This plate closes one end of the connector box on a robot's base and carries the socket for the tool's power. Splash water and dust must stay out.

It has a field 80 mm wide and 170 mm high, between the box's outer edge and the next panel, and lies on a foam gasket. Take the middle of the field as datum, with x toward the next panel. M5 threads in the box lie at x = −0.5 and 71 mm above and below. The window behind reaches from x = −26 to 31 and 61 mm up and down. The socket needs an opening of 35 × 82 mm and four M4 screws on 32 × 103 mm. An M6 earth screw must be reachable inside the window, and nothing behind the plate can be held with a spanner. Yearly need: 500.

Since no spanner reaches the back, all threads must belong to the plate. I use self-clinching nuts, four M4 for the socket and one M6 for the earth lead, pressed into 3 mm DC01 sheet. The plate is laser cut, its nut holes are drilled in a jig, and it is powder coated.

The plate is 79 × 170 mm, which leaves 1 mm to the next panel. Two 5.5 mm holes take the box's screws.

Socket and earth nut have to share a window 57 mm wide. I move the socket 3.5 mm off the plate's middle, toward the outer edge. The earth nut then fits beside it, 27 mm from the socket's centre, with 5 mm of metal between its hole and the opening and 2.5 mm from the nut to the window's edge. The corners have 4 mm radii.

The model, in build123d:

```python
"""Supply plate. The origin is that of the whole box: the middle of the plate's field, the brief's datum, lies at x = -205, y = 103, and the face on the gasket at z = 0."""

import math
from collections import namedtuple
from build123d import *

UP = (0, 0, 1)
CLEAR = {3: 3.4, 4: 4.5, 5: 5.5, 6: 6.6, 8: 9, 10: 11, 12: 13.5, 16: 17.5, 20: 22, 24: 26}
LEAD_IN = 0.8  # chamfer at the mouth of a seat
BOX = (490, 170, 120)
BOX_T = 3
BOX_BOTTOM = 18
PANEL = (330, 174)
CLINCH = {4: (5.4, 7.9, 2), 5: (6.4, 8.7, 2), 6: (8.7, 11, 4)}  # self-clinching nuts: hole, across, high


def facing(at, way):
    """The plane through a point whose normal is way."""
    way = Vector(way).normalized()
    across = Vector(0, 1, 0) if abs(way.X) > 0.7 else Vector(1, 0, 0)
    return Plane(origin=at, x_dir=across - way * across.dot(way), z_dir=way)


def outline(points, plane=Plane.XY):
    """A closed outline through corners (u, v), or (u, v, radius) where they are rounded."""
    with BuildSketch(plane) as sketch:
        with BuildLine():
            ends = []
            for before, corner, after in zip([points[-1], *points], points, [*points[1:], points[0]]):
                at = Vector(corner[:2])
                back, on = ((Vector(p[:2]) - at).normalized() for p in (before, after))
                if len(corner) > 2 and corner[2]:
                    half = math.radians(back.get_angle(on) / 2)
                    ends.append((at + back * corner[2] / math.tan(half), at + on * corner[2] / math.tan(half)))
                    ThreePointArc(ends[-1][0], at + (back + on).normalized() * corner[2] * (1 / math.sin(half) - 1), ends[-1][1])
                else:
                    ends.append((at, at))
            for (_, start), (end, _) in zip(ends, [*ends[1:], ends[0]]):
                if (end - start).length > 1e-6:
                    Line(start, end)
        make_face()
    return sketch.sketch


def revolved(section, at, way):
    """A section of (radius, height) corners revolved about way, on a point or on each of a list of points."""
    with BuildPart(mode=Mode.PRIVATE) as solid:
        revolve(outline(section, Plane.XZ), Axis.Z)
    return [facing(point, way) * solid.part.solid() for point in (at if isinstance(at, list) else [at])]


def rectangle(u0, v0, u1, v1, r=0):
    return [(u0, v0, r), (u1, v0, r), (u1, v1, r), (u0, v1, r)]


Seat = namedtuple("Seat", "name at d rise fit island", defaults=(False, 0))  # round; a fit has a lead-in at its top
Flat = namedtuple("Flat", "name at size rise turn", defaults=(0,))  # oblong, with the cutter's corners
Holes = namedtuple("Holes", "name at d depth kind pitch", defaults=("drill", 0))  # kind: drill, flat, bore, ream, tap or sink
Undercut = namedtuple("Undercut", "name at d width")  # a circlip's groove
FLAT_CORNER, MILL_POINT, JIG_POINT = 10.5, 140, 118  # the corners that a cutter leaves; the points of the drills


def core_hole(cut):
    """Diameter and depth that are drilled for a hole."""
    if cut.kind == "tap":
        return round((cut.d - cut.pitch) * 10 + 0.01) / 10, cut.depth + 2 * cut.pitch
    return (cut.d - 0.3, cut.depth + 1) if cut.kind == "ream" else (cut.d, cut.depth)


def point_length(d, angle):
    return d / 2 / math.tan(math.radians(angle / 2))


def cut_section(cut, point):
    """The (radius, height) corners of a round cut."""
    r = cut.d / 2
    if isinstance(cut, Seat):
        mouth = [(r, cut.rise - LEAD_IN), (r + LEAD_IN, cut.rise)] if cut.fit else [(r, cut.rise)]
        return [(cut.island / 2, 0), (r, 0), *mouth, (cut.island / 2, cut.rise)]
    if isinstance(cut, Undercut):
        return rectangle(0, 0, r, cut.width)
    if cut.kind in ("flat", "bore"):
        return rectangle(0, -cut.depth, r, 0)
    if cut.kind == "sink":
        return [(0, 0), (r, 0), (0, -r)]
    d, depth = core_hole(cut)
    full = depth if cut.kind == "ream" and point == JIG_POINT else cut.depth
    return list(dict.fromkeys([(0, 0), (r, 0), (r, -full), (d / 2, -full), (d / 2, -depth), (0, -depth - point_length(d, point))]))


def machine(sides, point=MILL_POINT):
    """Cuts a list of flats, seats and holes out of the part in hand."""
    tools = []
    for way, cuts in sides:
        for cut in cuts:
            if isinstance(cut, Flat):
                floor = outline(rectangle(-cut.size[0] / 2, -cut.size[1] / 2, cut.size[0] / 2, cut.size[1] / 2, FLAT_CORNER), facing(cut.at, way))
                tools.append(Solid.extrude(floor.face().rotate(Axis(cut.at, way), cut.turn), Vector(way) * cut.rise))
            else:
                tools += revolved(cut_section(cut, point), cut.at, way)
    if tools:
        add(tools, mode=Mode.SUBTRACT)


def drill(sides):
    """Cuts a list of holes that are drilled in a jig."""
    machine(sides, JIG_POINT)


BOX_TOP = BOX_BOTTOM + BOX[1]
FRAME_ROWS = (BOX_BOTTOM + 14, BOX_TOP - 14)
END_PLATE_X = (PANEL[0] + BOX[0] + 2) / 4
END_SCREWS = [[(side * END_PLATE_X, y) for y in FRAME_ROWS] for side in (-1, 1)]
Socket = namedtuple("Socket", "at housing cutout holes")  # bulkhead housings: size 24 B for the motors, 16 B for the tool
HEAVY_SOCKETS = [Socket((-50, 103), (43, 140, 29), (35, 108), (32, 130)), Socket((-209, 103), (43, 113, 29), (35, 82), (32, 103))]


def heavy_screws(socket, at=None):
    x, y = at or socket.at
    return [(x + u * socket.holes[0] / 2, y + v * socket.holes[1] / 2) for u in (-1, 1) for v in (-1, 1)]


def earth_point(socket):
    return socket.at[0] + 27, socket.at[1]


def panel_jig(heavy):
    return [(UP, [Holes("socket nuts", [(x, y, BOX_T) for socket in heavy for x, y in heavy_screws(socket)], CLINCH[4][0], BOX_T + 2),
                  Holes("earth nut", [(*earth_point(socket), BOX_T) for socket in heavy], CLINCH[6][0], BOX_T + 2)])] if heavy else []


corners = (-BOX[0] / 2, BOX_BOTTOM, -PANEL[0] / 2 - 1, BOX_TOP)
screws = END_SCREWS[0]
heavy = HEAVY_SOCKETS[1:]
round_sockets = []

with BuildPart() as plate:
    with BuildSketch():
        add(outline(rectangle(*corners, 4)))
        with Locations(*screws):
            Circle(CLEAR[5] / 2, mode=Mode.SUBTRACT)
        for socket in heavy:
            with Locations(socket.at):
                RectangleRounded(*socket.cutout, 2, mode=Mode.SUBTRACT)
        for at in round_sockets:
            with Locations(at):
                Circle(10.2, mode=Mode.SUBTRACT)
    extrude(amount=BOX_T)
    drill(panel_jig(heavy))

result = plate.part
```
